- Job: floor and lower side walls of a vacuum oven's chamber, 457 mm wide and 457 mm deep inside.
- Datum: middle of the open mouth. The floor's inner face is 228.5 mm below it. On both sides the part meets the upper part of the walls along a level seam 98 mm below it.
- A back plate closes the rear; a frame surrounds the mouth.
- Outside, stiffening ribs 40 mm wide cross floor and sides, centred 144 and 304 mm behind the mouth.
- Three flat heaters, each 400 mm long across the floor, are clamped to its underside and need full contact. Three more cross each side and its seam. Inside, the sides carry shelf rails.
- Load: 0.101 MPa from outside, with the wall at up to about 290 °C.
- Inside: solvent vapour, wiping with alcohol, no corners that trap powder.
- 500 a year.

The part must stay tight and nearly flat under 21 kN while hot, and its inside must wipe clean. One folded sheet gives floor and both sides without a seam between them. Stainless 304 takes the vapour and welds to its neighbours.

The ribs set the thickness. The widest bay lies between the rear rib and the back: 457 − 324 = 133 mm. At 3 mm the bending stress is 0.101 × 133² / (2 × 3²) = 99 MPa, against a proof stress near 120 MPa when hot. At 2 mm it would be 223 MPa.

The corners have an inside radius of 25 mm. That wipes easily and leaves 463 − 2 × 28 = 407 mm of flat floor outside, just enough for the 400 mm heaters. A radius of 30 mm would lift their ends.

The sheet is laser-cut and folded, which needs no tool of its own.

The part in FreeCAD (millimetres):

```python
"""Chamber tray."""

import math

import FreeCAD as App
import Part
from FreeCAD import Vector

MID_Z = 416
CHAMBER, CORNER_R, WALL_SEAM_Z = 457, 25, 318
WALL = 3
HALF, OUTER = CHAMBER / 2, CHAMBER / 2 + WALL
Z = Vector(0, 0, 1)


def outline(*corners):
    """A face through corners (x, y) or (x, y, radius)."""
    points = [Vector(c[0], c[1], 0) for c in corners]
    bends = []
    for i, corner in enumerate(corners):
        point = points[i]
        if len(corner) > 2:
            radius = corner[2]
            back = (points[i - 1] - point).normalize()
            ahead = (points[(i + 1) % len(points)] - point).normalize()
            half_angle = back.getAngle(ahead) / 2
            reach = radius / math.tan(half_angle)
            middle = point + (back + ahead).normalize() * (radius / math.sin(half_angle) - radius)
            bends.append((point + back * reach, middle, point + ahead * reach))
        else:
            bends.append((point,))
    edges = []
    for i, bend in enumerate(bends):
        edges.append(Part.makeLine(bends[i - 1][-1], bend[0]))
        if len(bend) > 1:
            edges.append(Part.Arc(*bend).toShape())
    return Part.Face(Part.Wire(edges))


def chamber_shell(way):
    """Floor or roof with both sides as far as their seam, from the mouth at z = 0 back to -CHAMBER."""
    seam, bend = WALL_SEAM_Z - MID_Z, CORNER_R + WALL
    section = outline((-OUTER, seam), (-OUTER, way * OUTER, bend), (OUTER, way * OUTER, bend), (OUTER, seam),
                      (HALF, seam), (HALF, way * HALF, CORNER_R), (-HALF, way * HALF, CORNER_R), (-HALF, seam))
    return section.extrude(Z * -CHAMBER)


result = chamber_shell(-1)
Part.show(result)
```
